- Front closure of a small air cylinder; it guides and seals the moving rod.
- Datum: the body's front face; depths run inward on the bore axis.
- Body: 12.7 mm counterbore to a shoulder at 2.6 mm depth, then an 11.7 mm sealing bore, straight from 2.95 mm. A retaining ring bears on the cap at 1.8 mm.
- Static seal: O-ring 10 x 1 mm.
- Rod: 4.76 mm, stainless steel, sliding 12.7 mm at 127 mm/s. Its seal is a U-cup, 4.76 x 7.94 mm and 1.8 high, fitted from the inner end.
- The piston comes to 9.0 mm depth and must not touch.
- Air enters the sealing bore through a 1.5 mm hole centred at 9.2 mm depth.
- Pressure 7 bar. One per cylinder, 1,200 a year.

A steel rod slides in this part, so I make the whole cap of phosphor bronze and save a separate bush. Spigot, bore and both seal grooves are turned in one chucking, which keeps the rod central to the cylinder.

The rod's bore is 4.8 mm, with 0.02 mm of clearance all round, and guides it over 3.5 mm. Behind it lies a 7.94 mm groove, 2 mm wide, for the U-cup. A lip with a 6.6 mm opening keeps the seal in; the seal is folded to pass it.

Outside, a 12.6 mm flange 0.8 mm thick fits between shoulder and ring. The 11.6 mm spigot has a 10.1 mm groove that squeezes the O-ring by 20%.

The seal needs more length than the spigot, so a nose carries on to 6.7 mm in all, which stops 0.5 mm short of the piston. It is only 9.5 mm across, leaving a 1.1 mm gap around it for the air.

The model, in build123d:

```python
"""Rod cap. z runs inward from its outer face, which lies 1.8 mm deep from the body's front face."""

from build123d import *

INCH = 25.4
MOUTH = 0.15  # countersink of the holes in outer faces, a side
LEAD_IN = 0.3  # lead-in of hidden bores and of what goes into them
STROKE = INCH / 2
BODY_L = 38.1
RING_GROOVE_W = 0.8
RING_GROOVE_Y = 1
CAP_D, CAP_FLANGE_T, CAP_EDGE, CAP_SPIGOT_D, CAP_T = 12.6, 0.8, 0.1, 11.6, 3.1
CAP_Y = RING_GROOVE_Y + RING_GROOVE_W
ORING_GROOVE_D, ORING_GROOVE_W = 10.1, 1.3
ORING_Z = (CAP_FLANGE_T + CAP_T) / 2
ROD_BUSH_D = 4.8
CUP_D = 7.94
CUP_GROOVE_W = 2
PISTON_L = 11
PISTON_GAP = 0.5  # between piston and cap, at either end of the stroke
NOSE_D, NOSE_BORE_D, NOSE_LIP = 9.5, 6.6, 0.9  # the rod seal folds in through this bore
PISTON_Y = CAP_Y + CAP_T + PISTON_GAP
ROD_Y = PISTON_Y + PISTON_L
ROD_CAP_L = BODY_L - CAP_Y - (ROD_Y + STROKE + PISTON_GAP)
ROD_CUP_Z = ROD_CAP_L - NOSE_LIP - CUP_GROOVE_W
DOWN = (0, 0, -1)
ON_END = (Align.CENTER, Align.CENTER, Align.MIN)


def facing(normal, *points):
    """Places on a face, with z along its normal."""
    return [Plane(origin=p, z_dir=normal).location for p in points]


def outline(*points):
    """A closed figure through the points."""
    with BuildSketch() as figure:
        with BuildLine():
            Polyline(*points, close=True)
        make_face()
    return figure.sketch


class SteppedHole(BasePartObject):
    """A hole below each current location, given as (diameter, depth) from its mouth down."""

    def __init__(self, *steps):
        steps = steps if steps[-1][0] == 0 else (*steps, (0, steps[-1][1]))
        section = outline((0, 0), *((d / 2, -depth) for d, depth in steps))
        with BuildPart() as cutter:
            revolve(Plane.XZ * section, Axis.Z)
        super().__init__(cutter.part, mode=Mode.SUBTRACT)


def lead_in(d, mouth=None, at=0):
    mouth = mouth or d + 2 * MOUTH
    return (mouth, at), (d, at + (mouth - d) / 2)


def groove_ring(outer_d, inner_d, z, width):
    """Cuts a groove round the z axis, from z up."""
    with BuildSketch(Plane.XY.offset(z), mode=Mode.PRIVATE) as ring:
        Circle(outer_d / 2)
        Circle(inner_d / 2, mode=Mode.SUBTRACT)
    extrude(ring.sketch, amount=width, mode=Mode.SUBTRACT)


def cap_flange(cap):
    """The flange, and the spigot with an O-ring groove, that both caps have; the outer face is z = 0."""
    Cylinder(CAP_D / 2, CAP_FLANGE_T, align=ON_END)
    chamfer(cap.edges().filter_by(GeomType.CIRCLE), CAP_EDGE)
    Cylinder(CAP_SPIGOT_D / 2, CAP_T, align=ON_END)
    chamfer(cap.edges().group_by(Axis.Z)[-1], LEAD_IN)
    groove_ring(CAP_D, ORING_GROOVE_D, ORING_Z - ORING_GROOVE_W / 2, ORING_GROOVE_W)


with BuildPart() as cap:
    cap_flange(cap)
    Cylinder(NOSE_D / 2, ROD_CAP_L, align=ON_END)
    chamfer(cap.edges().group_by(Axis.Z)[-1], LEAD_IN)
    with Locations(facing(DOWN, (0, 0, 0))):
        SteppedHole(*lead_in(ROD_BUSH_D, ROD_BUSH_D + 2 * LEAD_IN), (ROD_BUSH_D, ROD_CUP_Z), (CUP_D, ROD_CUP_Z), (CUP_D, ROD_CUP_Z + CUP_GROOVE_W),
                    (NOSE_BORE_D, ROD_CUP_Z + CUP_GROOVE_W), (NOSE_BORE_D, ROD_CAP_L - LEAD_IN), (NOSE_BORE_D + 2 * LEAD_IN, ROD_CAP_L))

result = cap.part
```
